Behind the louvres of a cabinet door lies a 10 mm felt filter mat, and fans inside draw 130 m³/h through it; this part keeps the mat from being sucked inward and holds its border against the door. From the filter's centre, it is fixed to a 1 mm steel cover whose side flanges stand at x = ±220 and whose two upper tabs, 20 mm wide at x = ±100, have their top at z = 124.5, all ending 10 mm from the door's inner face. Three 10 mm spacers pass it at x = 0 and ±204, z = 112, and the mat's foot stands in a gutter that reaches up to z = −97. It gets damp, a clogged mat pushes with about 8 N, and 1,000 are made a year.

The mat needs many supports and little blocked area, so the part is a flat sheet with 32 square windows of 45 mm, separated by 4 mm bars. The windows open 648 cm², two thirds of the sheet.

Lying 9 mm from the door, it sinks 1 mm into the 10 mm mat. The solid border, 26 mm wide at the sides, presses the felt onto the door, so air can't slip round it at the sides or the top. The mat's foot, below the grid, isn't pressed; the gutter's floor and ends close it in.

The sheet is 440 mm wide and its top is at z = 124.5, flush with the cover's flanges and tabs, to which it is welded. It ends 2 mm above the gutter. If the cover is offered up upside down, the grid meets the gutter, so it can't be fitted wrongly.

Holes of 13 mm clear the spacers. The material is 1 mm DC01 steel, which is ample for 8 N; it is laser cut and powder coated with the cover.

CAD program (CadQuery, mm):

```python
"""Filter grid. Backs the mat against the fans' suction, and presses its border onto the door. Upside down it meets the gutter.

Drawn lying flat about the filter's centre: y here is the brief's z, and z = 0 is the face against the mat.
"""

import cadquery as cq

RELIEF = 0.5  # from the cover's upper edge to the bend of its tabs
LOUVRE_W = 10
LOUVRE_Z = 159
LOUVRE_PITCH = (40, 14)
LOUVRES = (10, 16)
LOUVRE_SILL = LOUVRE_Z - (LOUVRE_PITCH[1] * (LOUVRES[1] - 1) + LOUVRE_W) / 2  # lower edge of the lowest row
FILTER_W = 440
FILTER_H = 244
FILTER_Z = 165
COVER_T = 1
FILTER_STUDS = [(x, 112) for x in (-204, 0, 204)]
GUTTER_H = 20
GUTTER_Z = LOUVRE_SILL - COVER_T - FILTER_Z
MESH, MESH_BAR, MESH_COUNT, MESH_Z = 45, 4, (8, 4), 7.5

bottom = GUTTER_Z + GUTTER_H + 2
top = FILTER_H / 2 + 2 * COVER_T + RELIEF

grid = (
    cq.Workplane("XY")
    .moveTo(0, (bottom + top) / 2)
    .rect(FILTER_W, top - bottom)
    .pushPoints(FILTER_STUDS)
    .circle(13 / 2)
    .center(0, MESH_Z)
    .rarray(MESH + MESH_BAR, MESH + MESH_BAR, *MESH_COUNT)
    .rect(MESH, MESH)
    .extrude(COVER_T)
)

result = grid
```
